Under this lid lie the display and keys of a robotic mower. The owner lifts its rear corners with the fingers, and it swings up by 100°. Datum: ground level on the centre line, y rearward, z up.

- The outer surface is given. The lid is about 280 mm wide and ends at y = 249; the side joints are 0.8 mm, and the stop button stands about 2 mm behind the rear edge.
- The front seam crosses the crown at y = 72, z = 270. The joint to the lid ahead is 1.3 mm, and the two mustn't touch on opening.
- The hinge axis lies at y = 42, z = 247. Its 2 mm steel bracket offers a level face at z = 255 with four 3.3 mm holes, at x = ±20 and y = 88 and 110.
- A fixed magnet lies at x = 80, y = 212 under a well floor 15 mm below the outer surface. The lid carries the mating magnet, 8 x 3 mm.
- A deck lies 3 mm below the outer surface, with openings over the keys and for the hinge bracket, and a finger pocket, 20 x 36 mm, under each rear corner of the lid.
- On its back, the mower may rest on the lid with 111 N.
- White gloss, unpainted, outdoors. 10,000 a year.

What shapes this lid is its front edge. It starts 30 mm behind the axis, and its lower corner is about 20 mm above it. While that corner rises by the wall's 2.5 mm, it also moves forward by 2.5 × 20.5 / 30 = 1.7 mm. A square edge would therefore hit the lid ahead across a 1.3 mm joint. The edge is scarfed at 25°, with its top forward, and swings clear.

The lid is injection moulded in white ASA in a polished tool, which gives gloss and weather resistance without paint. Its wall is 2.5 mm, 0.5 mm above the deck.

Four hollow bosses reach down to the hinge bracket at z = 255 and take 2.9 mm thread-forming screws from below. A fifth, 11 mm across, has an 8.1 mm seat, 3 mm deep, for the bonded magnet. It is hollow above the seat to avoid a thick lump under the gloss.

Over the keys and round the hinge bracket, where the lid is highest, the deck is open, so the 111 N load there is still to be tested.

The part in CadQuery (millimetres):

```python
"""Panel lid."""

import math
import cadquery as cq

SIDES = (1, -1)
SECTIONS = [
    [(228, -249, 81), (217, -262, 81), (201, -274, 81), (181, -286, 81), (156, -296, 81), (125, -305, 81), (88, -311, 81), (45, -318, 81), (0, -321, 81)],
    [(238, -236, 81), (228, -250, 91), (213, -264, 101), (194, -276, 111), (170, -288, 120), (139, -297, 127), (99, -305, 131), (51, -312, 133), (0, -316, 134)],
    [(246, -218, 81), (238, -233, 101), (226, -248, 120), (209, -262, 136), (185, -274, 148), (152, -284, 157), (109, -292, 162), (57, -297, 165), (0, -300, 166)],
    [(252, -197, 81), (247, -211, 111), (237, -225, 135), (221, -237, 152), (196, -245, 165), (161, -252, 173), (116, -258, 181), (61, -261, 185), (0, -263, 187)],
    [(257, -169, 81), (253, -180, 117), (246, -190, 146), (229, -197, 165), (204, -202, 177), (169, -207, 190), (123, -211, 201), (65, -213, 209), (0, -214, 212)],
    [(260, -133, 81), (257, -139, 120), (249, -145, 153), (235, -148, 177), (210, -150, 191), (175, -154, 208), (129, -157, 223), (68, -158, 231), (0, -158, 235)],
    [(260, -90, 81), (255, -91, 119), (247, -94, 155), (235, -96, 185), (213, -96, 206), (179, -98, 223), (133, -100, 240), (71, -101, 249), (0, -101, 253)],
    [(257, -46, 81), (252, -45, 117), (243, -45, 152), (229, -46, 185), (211, -47, 214), (180, -47, 236), (136, -49, 252), (74, -49, 260), (0, -49, 264)],
    [(254, -6, 81), (249, -9, 117), (239, -7, 149), (224, -4, 180), (206, -3, 213), (181, -4, 242), (140, -6, 258), (77, -6, 265), (0, -7, 269)],
    [(257, 27, 81), (251, 15, 122), (239, 14, 155), (223, 24, 180), (205, 32, 210), (182, 32, 242), (145, 29, 261), (81, 27, 266), (0, 26, 271)],
    [(267, 54, 81), (258, 40, 131), (246, 36, 172), (232, 45, 196), (208, 58, 214), (185, 62, 240), (152, 58, 260), (86, 54, 267), (0, 53, 271)],
    [(276, 83, 81), (269, 73, 141), (252, 71, 188), (239, 76, 216), (214, 86, 226), (189, 90, 241), (157, 84, 259), (90, 81, 266), (0, 81, 270)],
    [(273, 121, 81), (273, 118, 146), (256, 118, 197), (239, 120, 230), (213, 123, 235), (187, 123, 248), (157, 116, 259), (92, 115, 262), (0, 116, 268)],
    [(274, 161, 81), (273, 165, 145), (254, 167, 195), (238, 168, 228), (210, 166, 234), (180, 166, 251), (151, 161, 252), (88, 160, 256), (0, 162, 261)],
    [(274, 192, 81), (265, 204, 137), (248, 210, 179), (237, 211, 208), (210, 209, 219), (176, 213, 236), (137, 213, 235), (78, 215, 242), (0, 215, 246)],
    [(263, 211, 81), (251, 230, 123), (244, 243, 156), (234, 245, 176), (209, 246, 192), (175, 258, 209), (129, 265, 216), (69, 267, 224), (0, 268, 227)],
    [(255, 228, 81), (245, 248, 109), (234, 262, 129), (221, 268, 142), (200, 276, 158), (169, 291, 176), (121, 300, 189), (63, 304, 197), (0, 305, 200)],
    [(248, 245, 81), (237, 261, 94), (222, 273, 103), (204, 283, 110), (184, 296, 121), (153, 307, 133), (109, 314, 143), (56, 319, 149), (0, 319, 151)],
    [(240, 257, 81), (230, 269, 81), (212, 280, 81), (190, 295, 81), (164, 306, 81), (131, 315, 81), (93, 320, 81), (48, 324, 81), (0, 324, 81)],
]
CREASE_Z = 80
PANEL_WALL = 2.5
GAP = 0.4  # from the middle of a seam to each panel
CENTRE_SEAM = [(0, -294), (45, -291), (72, -285), (88, -276), (99, -260), (109, -229), (118, -195), (129, -130), (137, -45), (140, 50), (137, 125), (130, 180), (120, 218), (111, 233), (98, 240), (52, 247), (0, 249)]
WELL_DEPTH = 15
LID_SEAM = (72, 270)  # where the lid's front edge crosses the crown (y, z)
SCARF, LID_GAP = 25, 1.3
HINGE_AHEAD, HINGE_DROP = 30, 23  # gooseneck hinges turn under the panel ahead of their lid
HINGE = (LID_SEAM[0] - HINGE_AHEAD, LID_SEAM[1] - HINGE_DROP)
NECK_TOP = 8
NECK_SCREWS = [(s * 20, y) for y in (46, 68) for s in SIDES]
CATCH = (80, 212, 241 - WELL_DEPTH)  # the lid's magnet catch, WELL_DEPTH below the crown
MAGNET_T = 3
MAGNET_SEAT = 8.1
PILOT = 2.3  # hole for 2.9 mm thread-forming screws


def whole(half):
    """A closed outline from its half on the +x side."""
    return [*half, *[(-p[0], *p[1:]) for p in half[::-1] if p[0]]]


def turned(profile):
    """A profile (r, z), revolved."""
    return cq.Workplane("XZ").polyline(profile).close().revolve(360, (0, 0, 0), (0, 1, 0))


def faired(points):
    """Points on the smooth curve that the given ones guide, twice as close."""
    fine = [points[0]]
    for k in range(1, len(points)):
        fine.append((points[k - 1] + points[k]) * 0.5)
        if k < len(points) - 1:
            fine.append((points[k - 1] + points[k] * 6 + points[k + 1]) * (1 / 8))
        else:
            fine.append(points[k])
    return [fine[0], *[(a + b * 4 + c) * (1 / 6) for a, b, c in zip(fine, fine[1:], fine[2:])], fine[-1]]


def skin(depth=0):
    """The shell's outer form, or what lies deeper than depth under it: a loft through the faired sections."""
    rows = [faired([cq.Vector(*p) for p in whole(row)]) for row in SECTIONS]
    rows = list(zip(*[faired(line) for line in zip(*rows)]))
    last, far = len(rows) - 1, len(rows[0]) - 1

    def sunk(i, j):
        normal = (rows[min(i + 1, last)][j] - rows[max(i - 1, 0)][j]).cross(rows[i][min(j + 1, far)] - rows[i][max(j - 1, 0)])
        if i in (0, last) and j in (0, far):
            normal = (rows[i][abs(j - 1)] - rows[abs(i - 1)][j]).cross(cq.Vector(0, 0, 1))
        if i in (0, last) or j in (0, far):
            normal = cq.Vector(normal.x, normal.y, 0)
        return rows[i][j] - normal.normalized() * math.copysign(depth, normal.dot(rows[i][j] - cq.Vector(0, 0, CREASE_Z)))

    sections = [
        cq.Wire.assembleEdges([cq.Edge.makeSpline([sunk(i, j) for j in range(far + 1)], parameters=[float(j) for j in range(far + 1)])])
        for i in range(last + 1)
    ]
    dome = cq.Workplane(obj=cq.Solid.makeLoft(sections)).faces("%BSPLINE").val()
    base = cq.Face.makeFromWires(dome.outerWire())
    return cq.Workplane(obj=cq.Solid.makeSolid(cq.Shell.makeShell([dome, base])))


def grown(points, by):
    """A closed run of plan points, counter-clockwise, moved outward."""
    points = [cq.Vector(p.x, p.y, 0) for p in points]
    ways = [(p - a).normalized() + (b - p).normalized() for a, p, b in zip(points[-1:] + points, points, points[1:] + points[:1])]
    return [p + cq.Vector(w.y, -w.x, 0).normalized() * by for p, w in zip(points, ways)]


def spaced(points, count):
    """Evenly spaced points on the closed curve through the given ones."""
    points = [cq.Vector(*p, 0) for p in points]
    tangent = (points[1] - points[-1]).normalized()
    curve = cq.Edge.makeSpline([*points, points[0]], tangents=[tangent, tangent], scale=False)
    return [curve.positionAt(k / count) for k in range(count)]


def field(grow):
    """All that lies over and under the centre panel's outline, grown all round."""
    points = grown(spaced(whole(CENTRE_SEAM), 100), grow)
    ends = [(points[1] - points[-1]) * 0.5, (points[0] - points[-2]) * 0.5]
    return (
        cq.Workplane("XY", origin=(0, 0, 100))
        .spline(points, tangents=ends, periodic=True, parameters=[float(k) for k in range(len(points) + 1)], scale=False, makeWire=True)
        .extrude(200)
    )


def behind_seam(gap):
    """All that lies behind the lid's scarfed front edge."""
    y, z = LID_SEAM
    front = [(y + gap + (z - h) * math.tan(math.radians(SCARF)), h) for h in (300, 100)]
    return cq.Workplane("YZ").polyline(front + [(400, 100), (400, 300)]).close().extrude(200, both=True)


# What lies under the panel, less its screw bosses
room = skin(PANEL_WALL)
boss = turned([(PILOT / 2 + 0.05, 0), (2.9, 0), (3.15, 24), (PILOT / 2 - 0.2, 24)])
for x, dy in NECK_SCREWS:
    room = room.cut(boss.translate((x, HINGE[0] + dy, HINGE[1] + NECK_TOP)))

# the catch's magnet seat
seat = turned([(MAGNET_SEAT / 2, 0), (5.5, 0), (5.75, 22), (3.3, 22), (3.5, MAGNET_T), (MAGNET_SEAT / 2, MAGNET_T)])
room = room.cut(seat.translate(CATCH))

inside = field(-GAP).intersect(behind_seam(LID_GAP / 2)).cut(room)

result = inside.intersect(skin())
```
